- The pivot of a folding rotor arm on a spraying drone, turned by hand through 128° a few times a day.
- Datum: mid-height of the hinge.
- The frame's fork has a reamed 12 mm hole in each plate. The plates reach from 34 to 43 mm above and below the datum.
- Between them the arm turns on two plain bushes, bore 12 mm, centred 27.5 mm above and below.
- Worst load: full thrust bends the arm upward with 440 N m, which the two bushes pass on as opposite side forces of 8 kN.
- Only the bushes may wear: the pivot must not turn in the aluminium fork, and fitting it must not pinch the fork onto the arm.
- It goes in from above and must come out for repair.
- Wet, with fertiliser and spray.
- Quantity: 40,000 a year.

Each fork plate reacts 440 N m / 77 mm = 5.7 kN, 11 mm from the bush's centre. That bends the pin with 63 N m: 370 MPa at 12 mm. Type 420 stainless, hardened to 45 HRC, carries this and gives the bushes a hard face. At this volume the blank is cold headed with a rolled thread, and the shank is ground.

The shank runs at 11.98 mm in the bushes. The top 9 mm, under the head, is 12.04 mm and is pressed into the upper plate, so the pin stays still while the arm turns.

The shank is 86.1 mm long for a fork of 86 mm. The nut on the M10 × 1 end therefore tightens against the pin's shoulder and can't squeeze the fork, as long as it is tightened lightly. The shoulder offers it a ring only 0.2 to 0.6 mm wide, depending on the nut's countersink, and the usual 45 N m would crush that. A lock nut with a plastic insert, tightened by 5 N m beyond its own drag, presses on the ring with 2.5 kN and stays put. An 18 mm head stops the pin from above, and its 6 mm hexagon socket holds it while the nut is turned.

Rolling can't bring a thread right up to the shoulder: the nut would jam on the thread's run-out, 1 to 2 mm short of the shoulder. An undercut there, 2.5 mm wide, takes the run-out. Its diameter of 8.4 mm lies below the thread's root of 8.8 mm, and it is turned before the thread is rolled.

The part in build123d (millimetres):

```python
"""Hinge pin, head up. The origin lies under the head, 43 mm above the hinge's mid-height."""

from build123d import *

CUT = Mode.SUBTRACT
PIN_D = 12
FORK_OUT = 43


def outline(*corners):
    """A polygon; a corner's third number rounds it."""
    with BuildSketch() as flat:
        Polygon(*[c[:2] for c in corners], align=None)
        for x, y, r in (c for c in corners if len(c) > 2):
            fillet(flat.vertices().sort_by_distance((x, y, 0))[0], r)
    return flat.sketch


def hexagon(flats):
    with BuildSketch() as flat:
        RegularPolygon(flats / 2, 6, major_radius=False)
    return flat.sketch


def pad(sketch, start, end, taper=0, on=Plane.XY, mode=Mode.ADD):
    """Extrudes a sketch, or a list of them, from start to end over a plane; with taper it narrows toward end."""
    run, solids = Vector(0, 0, end - start), []
    for face in [f for s in sketch for f in s.faces()] if isinstance(sketch, list) else sketch.faces():
        solid = Solid.extrude(face, run)
        if taper:
            solid = solid.draft([f for f in solid.faces() if abs(f.normal_at().Z) < 0.5], Plane((0, 0, 0), z_dir=run), taper)
        solids.append(solid.moved(on.offset(start).location))
    add(solids, mode=mode)


def turned(*profile, on=Plane.XY, mode=Mode.ADD):
    """Revolves (radius, height) corners about the plane's normal."""
    add(Solid.revolve(outline(*profile).face().moved(Plane.XZ.location), 360, Axis.Z).moved(on.location), mode=mode)


PIN_SHANK, PIN_THREAD, PIN_STUD, PIN_HEAD_D, PIN_HEAD, PIN_SOCKET = 2 * FORK_OUT + 0.1, 14, 10, 18, 5, (6, 3.5)
PIN_RUN, PIN_PRESS, PIN_BAND = PIN_D - 0.02, PIN_D + 0.04, 9  # the band under the head is pressed into the fork, so that only the bushes turn
PIN_NECK = (8.4, 2.5)  # an undercut takes the rolled thread's run-out, so that the nut reaches the shoulder

end, r, s, (flats, deep), (neck, wide) = -PIN_SHANK - PIN_THREAD, PIN_RUN / 2, PIN_STUD / 2, PIN_SOCKET, PIN_NECK
with BuildPart() as part:
    turned((0, PIN_HEAD), (PIN_HEAD_D / 2, PIN_HEAD), (PIN_HEAD_D / 2, 0), (PIN_PRESS / 2, 0), (PIN_PRESS / 2, -PIN_BAND), (r, -PIN_BAND), (r, 0.4 - PIN_SHANK), (r - 0.4, -PIN_SHANK),
           (neck / 2, -PIN_SHANK, 0.5), (neck / 2, s - neck / 2 - wide - PIN_SHANK, 0.5), (s, -PIN_SHANK - wide), (s, end + 0.7), (s - 0.7, end), (0, end))
    pad(hexagon(flats), PIN_HEAD, PIN_HEAD - deep, mode=CUT)

result = part.part
```
